- Lower half of a drone's slide-in battery case, which a thumb must release and pull out.
- Datum: floor z = 0, y toward the tail; mm.
- Bay: 30.4 wide, floor z 5.6 and 1 thick, stop at y −17. Latch window: x ±7.4, y 46.5 to 55.8; from there a notch 8.2 wide runs to the tail.
- Lid: joint z 15.7; hooks 4 wide at y −12.6 and 52 catch at z 8.6.
- Cell: 26 × 44 × 8, 18 g, from y −5.4; a 1.5 foam pad at its front.
- Plug block: 9 × 6.4 × 5, centre z 12.2, at the front, its mouth at y −17; a flange 11.4 wide and 1.05 thick starts 1.05 behind the mouth.
- Charge board: 18 × 13.5 × 0.8, y 45.4 to 58.9, underside z 9, with a USB socket 7.5 wide facing the tail.
- A 1 m fall must not free the cell.
- No side cores; walls 0.9 or more.
- 200,000 a year.

One thumb should both unlatch and pull, so the latch is part of the floor. A tongue 14 mm wide, 1.6 mm thick and 17.2 mm long carries two barbs that drop 0.8 mm into the bay's window. Ribs under its end give the thumb a grip through the notch.

Two studs meet the charge board after 1.3 mm of lift. The strain then is about 3 × 1.6 × 1.3 / (2 × 16.3²) = 1.2 %, which ABS bears repeatedly.

Cross walls up to z 12.4 take the cell's ends across their width in a fall, the front one through the foam. Struts ahead of the charge board pass the push of a USB plug to the rear cross wall.

The tray is moulded with 1.0 mm sides and a 0.9 mm floor. Windows for the lid's hooks form where the mould halves shut on each other. The front edge is bevelled to find the bay.

CAD program (build123d, mm):

```python
"""Battery tray."""

import functools
import math
from build123d import *

WALL, HULL_WALL = 0.9, 1.0  # the tray's floor, the thinnest that fills, to keep the craft light; the tray's sides and the bay's floor
DRAFT = 1.0
CORE_DRAFT = 0.6
KEEL_Z = 4.6
CASE_HALF = 15.0
CASE_FRONT_Y = -17.0
CASE_Z = KEEL_Z + HULL_WALL
CASE_SEAM_Z = 15.7
CASE_TAIL = [(CASE_HALF, 58.8, 1.4), (0, 61.6, 70)]
CELL_W = 26.0
CELL_L = 44.0
CELL_Y = -5.4
TONGUE_W, TONGUE_T, TONGUE_ROOT_Y, TONGUE_END_Y = 14.0, 1.6, 40.6, 57.8  # frees at 4 to 5 N
BARB_W, BARB_Y, BARB_L, BARB_DEEP = 2.3, 55.4, 3.8, 0.8
GRIP_W = 7.4
GRIP_RIBS = [(49.8, 3.0), (52.3, 2.8), (54.8, 2.6), (57.2, 1.5)]
TONGUE_TRAVEL = 1.3
CELL_PLAY = 0.3
LEAD_IN = 0.6
CROSS_WALL_Z = 12.4
HOOKS_Y = (-12.6, 52.0)
HOOK_W = 4.0
HOOK_CATCH_Z = 8.6
POLE_PITCH = 5.0
POLE_Z = 12.2
JACK_W = 9.0
JACK_H = 5.0
JACK_L = 6.4
PAD_T = 1.5
PAD_SQUEEZE = 0.4
CHARGE_HALF = 9.0
CHARGE_Y = (45.4, 58.9)
CHARGE_Z = 9.0
USB_W = 7.5
BOARD_T = 0.8


def pair(*spots):
    """Each spot and its mirror image across the craft's middle."""
    return [(side * x, y) for x, y in spots for side in (1, -1)]


def mirrored(half):
    """All corners of an outline from those of its left half; a corner on the middle without a radius is none."""
    return [c for c in half if c[0] or c[2]] + [(-x, y, r) for x, y, r in reversed(half) if x]


def outline(corners, inset=0.0):
    """A sketch through corners (x, y, radius), anticlockwise, drawn in by inset."""
    points, bends = [Vector(x, y) for x, y, _ in corners], []
    for k, (here, (_, _, r)) in enumerate(zip(points, corners)):
        come, go = (here - points[k - 1]).normalized(), (points[(k + 1) % len(points)] - here).normalized()
        turn = math.atan2(come.cross(go).Z, come.dot(go))
        left = Vector(0, 0, 1).cross(come + go).normalized()
        tip = here + left * (inset / math.cos(turn / 2))
        r = r and max(r - math.copysign(1, turn) * inset, 0.4)
        run, sag = r * math.tan(abs(turn) / 2), math.copysign(r / math.cos(turn / 2) - r, turn)
        bends.append((tip - come * run, tip + left * sag, tip + go * run, r))
    with BuildSketch(mode=Mode.PRIVATE) as sketch:
        with BuildLine():
            for k, (start, middle, end, r) in enumerate(bends):
                Line(bends[k - 1][2], start)
                if r:
                    ThreePointArc(start, middle, end)
        make_face()
    return sketch.sketch


def disc(d, *spots):
    with BuildSketch(mode=Mode.PRIVATE) as sketch:
        with Locations(*(spots or [(0, 0)])):
            Circle(d / 2)
    return sketch.sketch


def panel(x0, x1, y0, y1, r=0.0):
    (x0, x1), (y0, y1) = sorted((x0, x1)), sorted((y0, y1))
    return outline([(x0, y0, r), (x1, y0, r), (x1, y1, r), (x0, y1, r)])


def patch(w, l, x=0.0, y=0.0, r=0.0):
    return panel(x - w / 2, x + w / 2, y - l / 2, y + l / 2, r)


def prism(sketch, z0, z1, draft=DRAFT, mode=Mode.ADD):
    """The sketch, laid at height z0 and extruded to z1, its sides leaning in by draft."""
    faces = [Pos(0, 0, z0) * (f if (f.normal_at().Z > 0) == (z1 > z0) else -f) for f in sketch.faces()]
    return extrude(faces, abs(z1 - z0), taper=draft, mode=mode)


def hollow(sketch, z0, z1, draft=DRAFT):
    return prism(sketch, z0, z1, draft, Mode.SUBTRACT)


def case_outline(inset=0.0):
    return outline(mirrored([(0, CASE_FRONT_Y, 0), (CASE_HALF, CASE_FRONT_Y, 1.4), *CASE_TAIL]), inset)


@functools.cache
def catch_windows():
    """Where the lid's hooks catch in the tray's walls."""
    with BuildPart(mode=Mode.PRIVATE) as windows:
        for x, y in pair(*[(CASE_HALF, y) for y in HOOKS_Y]):
            prism(patch(2.7, HOOK_W + 0.6, x, y), CASE_Z, HOOK_CATCH_Z + 0.03)
    return windows.part


def jack_notch():
    return panel(-JACK_W / 2 - 0.2, JACK_W / 2 + 0.2, CASE_FRONT_Y - 1, CASE_FRONT_Y + 2)


def charge_outline(play=0.0):
    return panel(-CHARGE_HALF - play, CHARGE_HALF + play, CHARGE_Y[0] - play, CHARGE_Y[1] + play, 1.5)


def latch_studs():
    return pair((TONGUE_W / 2 - 0.9, TONGUE_END_Y - 0.9))


def usb_notch():
    return panel(-USB_W / 2 - 0.3, USB_W / 2 + 0.3, CHARGE_Y[1] - 0.3, CASE_TAIL[-1][1])


def case_lead_in(z, way):
    """Bevels the pack's front edge at height z; way is 1 where the pack lies above it."""
    with BuildSketch(Plane.YZ, mode=Mode.PRIVATE) as wedge:
        Polygon((CASE_FRONT_Y - 0.2, z), (CASE_FRONT_Y + 1.5 * LEAD_IN, z), (CASE_FRONT_Y - 0.2, z + way * (LEAD_IN + 0.1)), align=None)
    extrude(wedge.sketch, CASE_HALF + 1, both=True, mode=Mode.SUBTRACT)


PAD_WALL_Y = CELL_Y - PAD_T + PAD_SQUEEZE  # the face of the cross wall that the end pad sticks to

floor_z, jack_z, board_top = CASE_Z + WALL, POLE_Z - JACK_H / 2, CHARGE_Z + BOARD_T
cell_end, wide, slot_x = CELL_Y + CELL_L + 0.05, CASE_HALF - WALL / 2, TONGUE_W / 2 + 1
with BuildPart() as tray:
    prism(case_outline(), CASE_SEAM_Z, CASE_Z, CORE_DRAFT)
    hollow(case_outline(HULL_WALL), CASE_SEAM_Z, floor_z, CORE_DRAFT)
    prism(panel(1.5 - wide, wide - 1.5, CASE_FRONT_Y + 0.5, CASE_FRONT_Y + 1.7), floor_z, floor_z + 0.4)
    case_lead_in(CASE_Z, 1)
    hollow(jack_notch(), CASE_SEAM_Z, jack_z)
    hollow(usb_notch(), CASE_SEAM_Z, board_top - 0.2)
    add(catch_windows(), mode=Mode.SUBTRACT)
    # cross walls take the cell's ends across their width, up to CROSS_WALL_Z; the front one has a notch for the leads
    for y0, y1 in ((PAD_WALL_Y - WALL - 0.2, PAD_WALL_Y), (cell_end, cell_end + WALL + 0.2)):
        prism(panel(-wide, wide, y0, y1), floor_z, CROSS_WALL_Z, CORE_DRAFT)
    hollow(patch(POLE_PITCH + 2.2, 3, 0, PAD_WALL_Y), CROSS_WALL_Z, POLE_Z - 0.9)
    for side in (1, -1):
        # ribs behind the jack's flange, under the jack, and beside the cell
        prism(panel(side * (JACK_W / 2 + 0.2), side * (JACK_W / 2 + 1.25), CASE_FRONT_Y + 2.2, PAD_WALL_Y - 0.5), floor_z, CROSS_WALL_Z - 0.1, CORE_DRAFT)
        prism(panel(side * 1.4, side * 2.6, CASE_FRONT_Y + 0.6, CASE_FRONT_Y + JACK_L), floor_z, jack_z)
        for share in (0.2, 0.8):
            prism(patch(1.2, 1.1, side * (CELL_W / 2 + CELL_PLAY + 0.6), CELL_Y + share * CELL_L), floor_z, POLE_Z, CORE_DRAFT)
        # the charge board's seats; the struts to the cross wall take the push of the plug
        prism(panel(side * slot_x, side * (slot_x + 1.2), cell_end + 0.5, CHARGE_Y[0]), floor_z, board_top, CORE_DRAFT)
        for y0, y1 in ((CHARGE_Y[0] - 0.6, CHARGE_Y[0] + 2.4), (CHARGE_Y[1] - 2.4, CHARGE_Y[1] + 0.1)):
            prism(panel(side * (slot_x + 0.05), side * (CHARGE_HALF + 1.3), y0, y1), floor_z, board_top + 0.4, CORE_DRAFT)
    hollow(charge_outline(0.1), board_top + 0.4, CHARGE_Z)
    # the latch: a tongue in the floor with two barbs, a ribbed grip, and two studs that meet the charge board before it is overbent
    prism(panel(-slot_x - 0.5, slot_x + 0.5, cell_end + 0.5, TONGUE_ROOT_Y), floor_z, CASE_Z + TONGUE_T, 0)
    prism(panel(-TONGUE_W / 2, TONGUE_W / 2, TONGUE_ROOT_Y, TONGUE_END_Y), floor_z, CASE_Z + TONGUE_T, 0)
    with BuildSketch(mode=Mode.PRIVATE) as slot:
        add(panel(-slot_x + 0.05, slot_x - 0.05, TONGUE_ROOT_Y, TONGUE_END_Y + 1))
        add(panel(-TONGUE_W / 2, TONGUE_W / 2, TONGUE_ROOT_Y, TONGUE_END_Y), mode=Mode.SUBTRACT)
    hollow(slot.sketch, floor_z, CASE_Z, 0)
    for side in (1, -1):
        with BuildSketch(Plane.YZ.offset(side * (TONGUE_W - BARB_W) / 2), mode=Mode.PRIVATE) as barb:
            Polygon((BARB_Y - BARB_L, CASE_Z), (BARB_Y - 1.2, CASE_Z - BARB_DEEP), (BARB_Y, CASE_Z - BARB_DEEP), (BARB_Y, CASE_Z), align=None)
        extrude(barb.sketch, BARB_W / 2, both=True)
    for y, z in GRIP_RIBS:
        prism(patch(GRIP_W, WALL + 0.15, 0, y, 0.4), CASE_Z, z)
    prism(disc(1.4, *latch_studs()), CASE_Z + TONGUE_T, CHARGE_Z - TONGUE_TRAVEL)

result = tray.part
```
